Flat chips, 6.3 x 3.1 x 0.9 mm and as thin as 0.75, travel lengthwise in a groove of a vibrating track and must not climb over each other or jump out; yet the operator has to see them and free a jam with a needle. Seen from the track's entry end and near edge, the track is 219.2 mm long and its groove, 1.4 mm deep, lies 14.3 to 17.7 mm in. M3 threads stand 7 mm in, at 11.5, 76.5, 141.5 and 206.5 mm. Over the last 7 mm a fixed cover leaves 3.9 mm above the track's top. The track shakes at 100 Hz. Make 20 a year.

I cover most of the groove and leave a slit. The strip is 17 mm wide, measured from the track's near edge, so 0.7 mm of the groove's far side stays open, right up to the leaving end. A needle gets in there, but even the thinnest chip, 0.75 mm, cannot get out on edge.

It is laser-cut from 2.5 mm stainless 304, which needs no coat that the chips could wear off, and runs the full 219.2 mm. At 2.5 mm it passes 1.4 mm under the fixed cover, ample for the vibration. The thickness also takes the countersunk heads of four M3 screws, 1.7 mm deep, so nothing stands proud. Four screws 65 mm apart keep it from rattling. At the leaving end the near corner is cut back by 2 mm. The far one lies over the groove and is square: the same cut there would widen the slit from 0.7 to 2.7 mm, and a chip's nose could lift above the track's top.

The model, in build123d:

```python
"""Track strip. The track's entry end lies at x = -81.5, its near edge at y = -6 and its top at z = 115.6."""

from collections import namedtuple
from build123d import *

ADD, CUT = Mode.ADD, Mode.SUBTRACT
UP = (0, 0, 1)
STANDING, HANGING = (Align.CENTER, Align.CENTER, Align.MIN), (Align.CENTER, Align.CENTER, Align.MAX)
HERE = Location()
CLEARANCE = {2: 2.4, 2.5: 2.9, 2.9: 3.2, 3: 3.4, 4: 4.5, 5: 5.5, 6: 6.6, 8: 9, 10: 11}
CAP = "ISO4762"
BUTTON = "ISO7380"
SUNK = "ISO10642"
TAPPING = "TAPPING"
COUNTERBORE = {CAP: {2: 4.3, 2.5: 5, 3: 6, 4: 8, 5: 9.5, 6: 11, 8: 14.5, 10: 18}, BUTTON: {8: 15}, TAPPING: {2.9: 6}}
SUNK_HEAD = 2.24  # countersunk head over thread diameter, ISO 10642


def seats(out, points):
    """Places whose z points out of the work."""
    return [Location(Plane(point, z_dir=out)) for point in points]


def boss(places, d, height, mode=ADD):
    with Locations(*places):
        Cylinder(d / 2, height, align=STANDING, mode=mode)


def bore(places, d, depth):
    with Locations(*places):
        Cylinder(d / 2, depth, align=HANGING, mode=CUT)


def outline(corners, radius=0, plane=Plane.XY):
    """A closed sketch; a corner may name its own radius as a third number."""
    with BuildSketch(plane) as sketch:
        Polygon(*[corner[:2] for corner in corners], align=None)
        for corner in corners:
            if r := corner[2] if len(corner) > 2 else radius:
                fillet(sketch.vertices().sort_by_distance(corner[:2])[0], r)
    return sketch.sketch


Fixing = namedtuple("Fixing", "kind d length grip seats frames", defaults=[(HERE,)])


def clear_for(fix, head_room=0, hole=None):
    """Clearance holes of a joint, countersunk or counterbored as its screw asks."""
    hole = hole or CLEARANCE[fix.d]
    bore(fix.seats, hole, fix.length)
    if fix.kind == SUNK:
        rim = SUNK_HEAD * fix.d / 2
        with Locations(*fix.seats):
            Cone(hole / 2, rim, rim - hole / 2, align=HANGING, mode=CUT)
    if head_room:
        boss(fix.seats, COUNTERBORE[fix.kind][fix.d], head_room, CUT)


CHIP_L = 6.3
CHIP_T = 0.9
GROOVE_H = CHIP_T + 0.5
CHIP_Z = 1084  # floor of the test line
STEP_DOWN = 0.2  # each track ends this far above the next
TRACK_GAP = 0.5  # between a vibrating track and its neighbour
FEED_Y = -50
BOWL_X = -346
STRIP_T = 2.5
OUTLET_X = (-6, 144)
LINEAR_AT = Pos(-120, -60, 970)
CHANNEL_MIDDLE, CHANNEL_W = 21.5, CHIP_L + 0.3  # the separating slide's channel
TRACK_X = (BOWL_X + OUTLET_X[1] + TRACK_GAP - LINEAR_AT.position.X, CHANNEL_MIDDLE - CHANNEL_W / 2 - TRACK_GAP - LINEAR_AT.position.X)
TRACK_LINE, TRACK_Y, TRACK_CHAMFER = FEED_Y - LINEAR_AT.position.Y, (-6, 16), 2
TRACK_FLOOR = CHIP_Z + STEP_DOWN - LINEAR_AT.position.Z
TRACK_Z = (106, TRACK_FLOOR + GROOVE_H)
TRACK_SCREWS_Y = 1
STRIP_SCREW = Fixing(SUNK, 3, 8, STRIP_T, seats(UP, [(x, TRACK_SCREWS_Y, TRACK_Z[1] + STRIP_T) for x in (-70, -5, 60, 125)]), [LINEAR_AT])


def strip_outline(far, z):
    """Cut back at the near leaving corner only; the far one lies over the groove and stays square."""
    (x0, x1), near, c = TRACK_X, TRACK_Y[0], TRACK_CHAMFER
    return outline([(x0, near), (x1 - c, near), (x1, near + c), (x1, far), (x0, far)], plane=Plane.XY.offset(z))


with BuildPart() as strip:
    extrude(strip_outline(TRACK_LINE + 1, TRACK_Z[1]), amount=STRIP_T)
    clear_for(STRIP_SCREW)

result = strip.part
```
